A drone's battery case needs its cover, 50,000 a year. The case is moulded in flame-retardant PC-ABS and must never be opened by the owner.

Datum: midway between the drone's four rotors, on the ground under its feet, y to the nose, z up.

- The case's rim is flat at z = 13.7. Its walls are 1 mm thick, outside at x = ±14 and y = 26.8, with the front corners chamfered by 1.3; the tail cap closes the rear, its inner face at y = -65.2 in the middle and bowed 0.9 forward at the sides.
- The rim is interrupted at the right from y = 9.9 to 19.1, and in front for x = ±5.85.
- A bulkhead 0.8 thick, at y = -46.2, reaches the rim's height. The cell's space ahead of it must be sealed from the space behind.
- The bay's ceiling is at z = 14.95.
- A foam pad, 2 thick, lies on the cell at z = 12.4 and should be squeezed by about a third.
- A charging light at (-10.2, 15.7) must be seen.
- Behind the bulkhead, a release tongue is pressed upward with up to 30 N at y = -59. Its back, at z = 3.4, must rise by 0.25 there to free the catch, and may rise by 0.4 at most.

A permanent, sealed joint suits ultrasonic welding, so the lid takes the case's own material. A ridge 0.5 wide and 0.3 high runs along the rim and over the bulkhead, and stops at the gaps. It also leaves 1 mm open at each front corner, where the gaps open the case anyway. It melts down to 0.1, which puts the lid's underside at 13.8.

The plate is 1 mm thick and ends at z = 14.8, 0.15 under the ceiling. The foam pad is left 1.4 of its 2 mm, a squeeze of 30 %.

Short lips, 1 mm deep, locate the lid inside the walls while it is welded. A 1.5 hole shows the charging light.

A cross rib hangs down behind the bulkhead. Its tooth, 7.8 wide and 0.9 thick, ends at z = 3.7 and stops the tongue after 0.3 mm. The tongue swings up about its root at the tail, so it meets the tooth's front edge, 0.45 off the middle. Even with all 30 N there, the tooth sees 30 / (7.8 × 0.9) + 6 × 30 × 0.45 / (7.8 × 0.9²) = 4.3 + 12.8 = 17 MPa, about a third of PC-ABS's yield stress. All of this draws downward from one parting face.

The model, in CadQuery:

```python
"""Battery lid. It is welded by ultrasound to the tray's rim and rear bulkhead."""

import math
import cadquery as cq

WALL = 1.0
DRAFT = 1.0
SEAM_Z = 21.5  # where the upper and lower halves of the drone's body meet
BELLY_Z = 1.5
TAIL_Y = -66.3
TAIL_BOW = 1.0
PACK_HALF = 14
PACK_Z = 3.4
PACK_TOP = 14.8
PACK_FRONT = 26.8
PACK_LEAD = 1.3
CELL, CELL_Y, CELL_PLAY, BULKHEAD_T = (25.5, 52.5, 8), -19.3, 0.25, 0.8  # size 802550 with its protection board
PACK_WALL = 1
LID_T = 1
DIRECTOR = (0.5, 0.1, 0.3)
LATCH_Y = -52.3
DISH_Y = -59.2
DISH_DEPTH = 0.6
LATCH_T = 1.3
LATCH_BEND = 3.9
LATCH_ROOT = TAIL_Y + 2
TAB_HALF = 3.9
CHARGER_Z = 9.6
CHARGER_LED = (-10.2, 15.7)
USB_Y = 14.5
JACK_W = 11.4
BOARD_T = 0.8


def hull_ends(inset):
    """Trims the tail in plan, with draft."""
    def outline(z):
        tail = TAIL_Y + inset + (z - SEAM_Z) * math.tan(math.radians(DRAFT))
        corner = tail + 4 * TAIL_BOW
        return (
            cq.Workplane("XY", origin=(0, 0, z))
            .moveTo(29, corner)
            .lineTo(29, 90)
            .lineTo(-29, 90)
            .lineTo(-29, corner)
            .threePointArc((0, tail), (29, corner))
            .close()
            .val()
        )
    return cq.Solid.makeLoft([outline(SEAM_Z - 22), outline(50)], True)


def prism(points, plane, start, end):
    """A polygon on a plane, extruded between two offsets from it."""
    return cq.Workplane(plane).workplane(offset=start).polyline(points).close().extrude(end - start)


BULKHEAD_Y = CELL_Y - (CELL[1] / 2 + CELL_PLAY + BULKHEAD_T / 2)


def pack_nose():
    """The room for the pack, whose nose is chamfered all round so that it finds its mouth."""
    def section(y, less):
        x, low, high = PACK_HALF - less, PACK_Z + less, PACK_TOP + PACK_LEAD / 2 - less
        return cq.Wire.makePolygon(
            [cq.Vector(*p) for p in ((-x, y, low), (x, y, low), (x, y, high), (-x, y, high))], close=True
        )
    return cq.Solid.makeLoft(
        [
            section(TAIL_Y - 5, -1),
            section(PACK_FRONT - PACK_LEAD - 1, -1),
            section(PACK_FRONT + 0.5, PACK_LEAD + 0.5),
        ],
        True,
    )


(root, tip, high), under, back = DIRECTOR, PACK_TOP - LID_T, TAIL_Y + WALL + 0.3
rest = BELLY_Z + LATCH_T + DISH_DEPTH + (DISH_Y - 0.45 - LATCH_ROOT) * math.tan(math.radians(LATCH_BEND))

lid = (
    cq.Workplane("XY", origin=(0, (PACK_FRONT + TAIL_Y - 3) / 2, under))
    .rect(2 * PACK_HALF, PACK_FRONT - TAIL_Y + 3)
    .extrude(LID_T)
    .edges(">Z")
    .chamfer(0.3)
    .intersect(cq.Workplane(obj=hull_ends(WALL + 0.4)))
    .intersect(cq.Workplane(obj=pack_nose()))
)

# window for the charging light
lid = lid.cut(cq.Workplane("XY", origin=(*CHARGER_LED, under)).circle(1.5 / 2).extrude(LID_T))

# lips that locate it for welding
lips = cq.Workplane("XY", origin=(0, 0, under))
lid = lid.union(
    lips.pushPoints([(s * (PACK_HALF - PACK_WALL - 0.6), y) for s in (1, -1) for y in (LATCH_Y, CELL_Y, 1)])
    .rect(1, 6)
    .extrude(-1)
)
lid = lid.union(
    cq.Workplane("XY", origin=(0, 0, under))
    .pushPoints([(0, back + 0.7), (-PACK_HALF + 5, PACK_FRONT - PACK_WALL - 0.6)])
    .rect(5, 1)
    .extrude(-1)
)

# A rib whose tooth stops the latch behind the thumb
wide, heel = PACK_HALF - PACK_WALL - 0.3, PACK_Z + WALL + 1
half = [(TAB_HALF, rest), (TAB_HALF + 1.5, heel), (wide - 0.2, heel + 2), (wide, under)]
plate = [(DISH_Y - 0.45, rest), (DISH_Y + 0.45, rest), (DISH_Y + 0.55, under), (DISH_Y - 0.55, under)]
lid = lid.union(
    prism(half + [(-x, z) for x, z in half[::-1]], "XZ", 50, 70).intersect(prism(plate, "YZ", -15, 15))
)


# The energy director, drawn as moulded: the part of it that melts in the weld reaches into the tray
def ridge(u):
    return [(u - root / 2, under), (u - tip / 2, under - high), (u + tip / 2, under - high), (u + root / 2, under)]


side = PACK_HALF - PACK_WALL / 2
usb_notch = cq.Workplane("XY", origin=(PACK_HALF - 0.5, USB_Y, CHARGER_Z + BOARD_T - 0.1)).box(
    3, 9.2, 10, centered=(True, True, False)
)
for s in (1, -1):
    lid = lid.union(prism(ridge(s * side), "XZ", PACK_LEAD - PACK_FRONT, -TAIL_Y - 3).cut(usb_notch))
lid = lid.union(prism(ridge(BULKHEAD_Y), "YZ", -side, side))
front = prism(ridge(PACK_FRONT - PACK_WALL / 2), "YZ", JACK_W / 2 + 0.5, PACK_HALF - PACK_LEAD - 0.3)
lid = lid.union(front).union(front.mirror("YZ"))

result = lid
```
